Each boom of a cargo drone is built from two 24 mm tubes that meet at the wing's 24 mm main spar, and this piece joins all three. Take the point where the spar's axis crosses the boom's middle plane as datum. The rear tube's axis runs 15 mm below it and the front tube's 9 mm below, both square to the spar. Two 8 mm pins parallel to the spar locate the wings: one 48 mm behind and 11 below, one 48 ahead and 9 below. A 6.8 mm round connector sits 28 mm behind and 4 above. The boom's rounded skin leaves 47 mm of width, 30.5 mm below the datum and 20 above. Two lift rotors bend the rear tube with 55 N·m. The spar may not be drilled. Yearly need: 120.

Three tubes cross within a 47 mm wide boom, so the walls between them are thin and the bores must be true to each other. I mill the piece from 7075-T6 block, 126 x 30 x 45 mm. Welding would spoil this alloy's strength, and a casting tool doesn't pay at 120 a year.

- **Sockets:** each boom tube enters 46 mm deep, which spreads the 55 N·m along the bond. About 5 mm of metal stays between a socket's floor and the spar's bore.
- **Bores:** 24.1 mm for all three tubes, which leaves a thin bond line. Lead-ins of 0.5 mm keep the glue from being scraped off.
- **Pins:** their 8.1 mm holes cross the sockets, so each pin also locks its boom tube.
- **Outline:** the top drops away on both sides of the spar and the connector, to save mass. The lower edges have 7 mm chamfers, as square corners would strike the rounded skin.

The thinnest wall, under the rear tube, is 2.4 mm.

CAD program (CadQuery, mm):

```python
"""Node. Joins a boom's two tubes, and is bonded on the main spar.

x points forward and z up. The datum, where the spar's axis crosses the boom's middle plane, lies at x = 620, y = 0, z = 244.
"""

import cadquery as cq

LEAD_IN = 0.5
REAR_TUBE_Z, FRONT_TUBE_Z = 229, 235
SPAR_X = 620
SPAR_Z = 244
BOOM_TUBE_D = 24
REAR_TUBE_X = (62, 603)
FRONT_TUBE_X = (637, 1490)
BORE = BOOM_TUBE_D + 0.1
NODE_X, NODE_Z, NODE_HALF, NODE_CHAMFER, NODE_SHOULDER = (557, 683), (214.5, 259.5), 15, 7, 250
PINS = ((572, 233), (668, 235))
PIN_D = 8
WING_LEAD = (592, 248)

NODE_OUTLINE = [(NODE_X[0], NODE_Z[0]), (NODE_X[1], NODE_Z[0]), (NODE_X[1], NODE_SHOULDER), (SPAR_X + 30, NODE_SHOULDER), (SPAR_X + 14, NODE_Z[1]),
                (WING_LEAD[0] - 6, NODE_Z[1]), (WING_LEAD[0] - 18, NODE_SHOULDER - 5), (NODE_X[0], NODE_SHOULDER - 5)]
NODE_SOCKETS = [(NODE_X[0], REAR_TUBE_X[1], REAR_TUBE_Z), (NODE_X[1], FRONT_TUBE_X[0], FRONT_TUBE_Z)]  # mouth, floor, height

node = (
    cq.Workplane("XZ")
    .polyline(NODE_OUTLINE)
    .close()
    .extrude(NODE_HALF, both=True)
    .edges("|Y")
    .filter(lambda e: NODE_X[0] + 1 < e.Center().x < NODE_X[1] - 1)
    .fillet(8)
    .faces("<Z")
    .edges("|X")
    .chamfer(NODE_CHAMFER)
)

for mouth, floor, z in NODE_SOCKETS:
    node = node.cut(cq.Workplane("YZ", origin=(mouth, 0, z)).circle(BORE / 2).extrude(floor - mouth))

for points, d in (([(SPAR_X, SPAR_Z)], BORE), ([WING_LEAD], 7), (PINS, PIN_D + 0.1)):
    node = node.cut(cq.Workplane("XZ").pushPoints(points).circle(d / 2).extrude(2 * NODE_HALF, both=True))

node = (
    node.edges("%CIRCLE")
    .filter(lambda e: abs(e.radius() - BORE / 2) < 0.01
            and (abs(e.Center().y) > NODE_HALF - 1 or not NODE_X[0] + 1 < e.Center().x < NODE_X[1] - 1))
    .chamfer(LEAD_IN)
)

result = node
```
